- Passes a wave spring's force to the locking balls of a quick-release wrist, evenly all round.
- Datum: the lower face of the ball cage. Twenty 3 mm balls have their tops at height 6.8, on a circle of 34.1 mm.
- The cage's top face is at 7.2, 36 mm across, with a 34.4 mm recess down to 6.7.
- Through the middle passes a steel plug of 29.8 mm, which turns by hand, without grease.
- A plate fixed to the plug lies above at 10.6. The spring between ring and plate is 31.6 mm inside, 35.8 mm outside and 0.5 mm thick, and 2.2 mm high when free. It should sit at 1.4 mm, giving 37 N.
- At release the balls push the ring up by 0.8 mm. The spring must never be pressed flat.
- Yearly need: 300.

37 N over twenty balls is under 2 N each, so strength is no issue. The ring has to slide on steel without grease, and turned acetal does that.

Its underside has a 34.2 mm spigot, 0.5 mm deep, that enters the cage's recess and just covers the ball tops. The 36 mm body's upper face at 9.2 gives the spring its 1.4 mm. Its underside lies at 7.3, 0.1 mm above the cage, so that the ring rests on the balls alone. A spigot of 0.4 mm would leave no gap: made a few hundredths too shallow, it would let the ring rest on the cage, and the balls would miss the spring's force. The bore is 30 mm, 0.1 mm clear of the plug all round.

A rim of 31.2 mm stands 0.6 mm above the spring's seat. It centres the spring, and it meets the plate after 0.8 mm of lift. The spring then still has 0.6 mm of height, 0.1 mm more than its thickness, so the rim takes any harder push.

The model, in CadQuery:

```python
"""Thrust ring. Its spigot bears on the balls; its rim meets the wrist plate before the wave spring is flat."""

import cadquery as cq

CAGE_D = 36
CAGE_TOP = 7.2
CAGE_GAP = 0.1  # keeps the ring off the cage, so that it rests on the balls alone
BALL_D = 3
BALL_Z = 5.3
PLUG_D = 29.8
BALL_LIFT = 0.8
SPIGOT_R, STOP_RIM_R = 17.1, 15.6
RING_TOP = 9.2
PLATE_Z = 10.6

BALL_TOP = BALL_Z + BALL_D / 2

bore, r, under, rim, edge = PLUG_D / 2 + 0.1, CAGE_D / 2, CAGE_TOP + CAGE_GAP, PLATE_Z - BALL_LIFT, 0.2

result = (
    cq.Workplane("XZ")
    .polyline([
        (bore, BALL_TOP),
        (SPIGOT_R, BALL_TOP),
        (SPIGOT_R, under),
        (r - edge, under),
        (r, under + edge),
        (r, RING_TOP - edge),
        (r - edge, RING_TOP),
        (STOP_RIM_R, RING_TOP),
        (STOP_RIM_R, rim),
        (bore, rim),
    ])
    .close()
    .revolve(360, (0, 0, 0), (0, 1, 0))
)
```
